All leads from the site enter a robot's foot here: supply, network, inputs and outputs, a power switch and an aerial. Measured from the panel's centre, the foot offers a flat seat 47 mm square with a 37 mm window whose corners have a 9 mm radius, and M2.5 threads at x and y = ±19.5. A 1 mm gasket lies between. Four fittings have M12 threads, 16 mm shoulders with O-rings outside, and nuts 14 mm across flats inside; the aerial's has a 6.35 mm thread, a 10 mm shoulder and an 8 mm nut. Users plug and unplug them often, and the joint must keep out dust and splashes. The robot is built 1,500 times a year, with one panel each.

Five fittings have to share a 37 mm window, so their nuts set the layout. The four M12 holes stand 19 mm apart in a square, which puts each one on the centre of a window corner's radius. A nut reaches 8.1 mm from its centre and the corner 9 mm, so it turns freely. The aerial takes the middle, where its shoulder clears the others by 0.4 mm.

The sheet is 2 mm 5052 aluminium, stiff enough to press the gasket between screws 39 mm apart and to take the pull of plugs. It is 46 mm square with 4 mm corners.

Every feature is a plain through hole, so one laser cut makes the part: 12.2 mm for the M12 fittings, 6.55 mm for the aerial and 2.9 mm for the screws. Tumbling removes the burrs that would cut the O-rings, and black anodising protects the face.

CAD program (CadQuery, mm):

```python
"""Connector panel."""

import cadquery as cq

CLEARANCE = {2: 2.4, 2.5: 2.9, 3: 3.4, 4: 4.5, 5: 5.5, 6: 6.6}
PANEL_SIDE = 46
PANEL_T = 2
PANEL_CORNER = 4
PANEL_PITCH = 39
SOCKET_PITCH = 19
SOCKET_D = 12
AERIAL_D = 6.35

panel = (
    cq.Workplane("XY")
    .box(PANEL_SIDE, PANEL_SIDE, PANEL_T, centered=(True, True, False))
    .edges("|Z")
    .fillet(PANEL_CORNER)
    .faces(">Z")
    .workplane(origin=(0, 0, PANEL_T))
    .tag("front")
    .rarray(SOCKET_PITCH, SOCKET_PITCH, 2, 2)
    .hole(SOCKET_D + 0.2)
    .workplaneFromTagged("front")
    .hole(AERIAL_D + 0.2)
    .workplaneFromTagged("front")
    .rarray(PANEL_PITCH, PANEL_PITCH, 2, 2)
    .hole(CLEARANCE[2.5])
)

result = panel
```
